At each end of a tracked robot's body, something must join the two side walls, 530 mm apart, just under the rim. Taking the middle of its top edge as datum, it receives two M4 screws through each wall, 6 and 20 mm down; a 1 mm end panel on its outer face, with M4 screws at 0, ±75, ±150 and ±225, 12 down; and on top a steel C-rail, 28 wide, 15 high and 1.5 thick, with M4 screws at ±48, ±110 and ±190. An M8 eye bolt at -20, 12 down, passes through the panel and pulls straight outward with 620 N when the robot hangs in its safety line; six pieces a year, used outdoors, and both ends should be alike.

A plain bar does all of this, so I saw it from 6061 flat, 25 × 10 mm, and drill and tap it in a jig. No face needs milling.

The eye bolt sets the thickness: 10 mm gives its M8 thread 1.25 diameters of aluminium. The same 10 mm leaves 3 mm on each side of the M4 threads in the top edge and the ends. The height of 25 mm holds both wall screws, 14 mm apart, which keep the bar from turning.

The line's pull bends the bar across its thin side. The steel rail on top lies with its 28 mm width in that direction and is far stiffer, so with six screws between them it takes most of the bending there. From the last screw to the wall the bar works alone: the nearer wall carries 620 × 285 / 530 = 333 N, which gives 333 × 75 / (25 × 10² / 6) = 60 MPa. The end threads are 13 mm deep. The front bar has the eye's thread too, so that one jig makes both.

The model, in build123d:

```python
"""End bar: X along it, Y up from its top edge, Z outward from its inner face."""

from build123d import *

PITCH = {3: 0.5, 4: 0.7, 5: 0.8, 6: 1.0, 8: 1.25, 10: 1.5}
RUN_OUT = 3                    # pitches drilled under a blind thread
TAP_DEPTH = 9
WALL_X = 265
BAR_T, BAR_H, BAR_SCREW_DROPS = 10, 25, (6, 20)
END_SCREW_X, END_SCREW_DROPS = (-225, -150, -75, 0, 75, 150, 225), (12, 62)
EYE_AT = (-20, -12)
EYE_THREAD = 8
RAIL_SCREW_X = (-190, -110, -48, 48, 110, 190)
UP = (Align.CENTER, Align.CENTER, Align.MIN)
NY = (0, -1, 0)
PZ = (0, 0, 1)
BOTH = (-1, 1)


def at(point, z_dir=PZ, x_dir=None):
    return Location(Plane(point, x_dir=x_dir, z_dir=z_dir))


def lifted(points, z):
    return [(x, y, z) for x, y in points]


def holes(points, along, d, depth):
    with Locations(*[at(p, along) for p in points]):
        Cylinder(d / 2, depth, align=UP, mode=Mode.SUBTRACT)


def tapped(points, along, size, depth=TAP_DEPTH):
    """Blind threads, with the tap drill's run-out under them."""
    holes(points, along, size, depth)
    holes(points, along, size - PITCH[size], depth + RUN_OUT * PITCH[size])


BAR_SKIN_HOLES = [(x, -END_SCREW_DROPS[0]) for x in END_SCREW_X]
BAR_THREADS = [
    ([(x, 0, BAR_T / 2) for x in RAIL_SCREW_X], NY, 4, TAP_DEPTH),
    *[([(s * WALL_X, -d, BAR_T / 2) for d in BAR_SCREW_DROPS], (-s, 0, 0), 4, 13) for s in BOTH],
]

with BuildPart() as bar:
    Box(2 * WALL_X, BAR_H, BAR_T, align=(Align.CENTER, Align.MAX, Align.MIN))
    holes(lifted(BAR_SKIN_HOLES, 0), PZ, 4, BAR_T)
    holes([(*EYE_AT, 0)], PZ, EYE_THREAD, BAR_T)
    for threads in BAR_THREADS:
        tapped(*threads)

result = bar.part
```
